The level shaft that carries a robot's head ends outside its last bearing, and must be kept from sliding out. Lengths are from that bearing's outer face.

1. The shaft is 12 mm across, hollow, and ends at 8 mm. A cable enters its end, which must stay open.
2. It has a flat 6 mm long and 0.5 mm deep, centred at 4.5 mm.
3. The bearing is 12 x 21 x 5 mm. Its inner ring, 14.9 mm across, turns with the shaft. The outer ring and the support round it stand still, flush with the bearing's face.
4. The endways load is about 5 N, when the robot is carried on its side.
5. The retainer comes off for belt changes, with a hex key and no other tool.
6. The part is in plain view. Five are needed a year.

With only 5 N to hold, one screw on the shaft's flat is enough, and it comes out with a hex key. A clip in a groove would hold too, but needs pliers.

The collar is turned from aluminium 6061 and anodised green. Its nose, 14.5 mm across and 1 mm long, bears on the inner ring only, and keeps the wide rim 1 mm off the fixed parts. Nose and bore are turned together, so the nose runs true against the bearing.

The body is 7 mm long, so with the nose it ends flush with the shaft. The 12 mm bore goes right through and leaves the cable's way open. The set screw's hole sits at mid-length, over the flat. Its outer 5 mm is opened to 3.1 mm, which lets a short screw drop in to its thread and lie below the rim.

The outside diameter is 36 mm, more than the load asks for.

The part in OpenSCAD (millimetres):

```openscad
// Collar. z = 0 is the wide body's inner face, 1 mm out from the bearing's outer face; the nose reaches down to the bearing, and +z runs to the shaft's end.

$fn = 96;

M3 = 3;
LEAD_IN = 0.4;
TILT_BEARING = [12, 21, 5, 14.9];  // ISO 15 size 6801
SET_SCREW_SINK = 5;
SET_SCREW_SINK_D = 3.1;
TILT_NOSE_D = 14.5;
TILT_NOSE_L = 1;
COLLAR_D = 36;
COLLAR_T = 7;

module drilled(d, depth) {
    rotate_extrude()
        polygon([[0, -depth - 0.3 * d], [d / 2, -depth], [d / 2, 0], [0, 0]]);
}

// A tapped hole along +x from the axis; its outer end is opened out.
module set_screw_hole(outside_r, sink = 0) {
    rotate([0, 90, 0]) {
        cylinder(h = outside_r + 1, d = M3);
        if (sink > 0)
            translate([0, 0, outside_r + 1])
                drilled(SET_SCREW_SINK_D, sink + 1);
    }
}

module collar() {
    bore_r = TILT_BEARING[0] / 2;
    nose_r = TILT_NOSE_D / 2;
    outside_r = COLLAR_D / 2;

    difference() {
        rotate_extrude()
            polygon([
                [bore_r + LEAD_IN, -TILT_NOSE_L],
                [nose_r, -TILT_NOSE_L],
                [nose_r, 0],
                [outside_r - LEAD_IN, 0],
                [outside_r, LEAD_IN],
                [outside_r, COLLAR_T - LEAD_IN],
                [outside_r - LEAD_IN, COLLAR_T],
                [bore_r + LEAD_IN, COLLAR_T],
                [bore_r, COLLAR_T - LEAD_IN],
                [bore_r, LEAD_IN - TILT_NOSE_L]
            ]);
        translate([0, 0, COLLAR_T / 2])
            set_screw_hole(outside_r, SET_SCREW_SINK);
    }
}

collar();
```
